- Slides by hand along a lifter's arm and carries one suction pad.
- Datum: the arm's axis, at the part's middle; y along the arm.
- Arm: 60 mm square tube with 8 mm corners and a row of 14 mm holes in its top.
- A 12 mm index pin drops into these holes. Its boss, 30 mm across with a 24.8 mm pilot, is welded on top at y = 0. Play may not shift the pin sideways by more than 1 mm.
- The pad's guide, a 34 mm round, is welded upright to one side. Its axis is 52 mm from the arm's.
- Load: up to 1.8 kN downward on that axis, at y = 0.
- In the outermost hole, a stop begins 31 mm from the datum.
- 480 a year.

The guide's axis is 52 mm out and its radius 17 mm, so the part's flank must lie at 35 mm: a 70 mm square. Tube of that size with a 6 mm wall is stock, sawn to length.

Its raw bore won't do. It is 58 mm, has a weld seam, and pulls out of shape when boss and guide are welded on. So the bore is milled afterwards, from both ends, to 60.8 mm, which leaves a 4.6 mm wall. With 0.4 mm of play a side the carrier slides freely, and the pin still finds its hole. The 6.5 mm bore corners clear the arm's.

The load hangs at mid-length, so it only rolls the carrier and doesn't tip it along the arm. A length of 50 mm is therefore enough, and stops 6 mm short of the arm's stop. The boss's hole on top is 25 mm.

The model, in CadQuery:

```python
"""Carrier."""

import cadquery as cq

ARM = 60
PLUNGER_BOSS_HOLE = 25
CARRIER, CARRIER_WALL, CARRIER_R, CARRIER_LENGTH = 70, 6, 12, 50
CARRIER_BORE, CARRIER_BORE_R = ARM + 0.8, 6.5  # milled

bore = (
    cq.Workplane("XY")
    .box(CARRIER_BORE, CARRIER_LENGTH, CARRIER_BORE)
    .edges("|Y")
    .fillet(CARRIER_BORE_R)
)

carrier = (
    cq.Workplane("XY")
    .box(CARRIER, CARRIER_LENGTH, CARRIER)
    .edges("|Y")
    .fillet(CARRIER_R)
    .cut(bore)
    .faces(">Z")
    .workplane(origin=(0, 0, CARRIER / 2))
    .hole(PLUNGER_BOSS_HOLE, CARRIER_WALL)
)

result = carrier
```
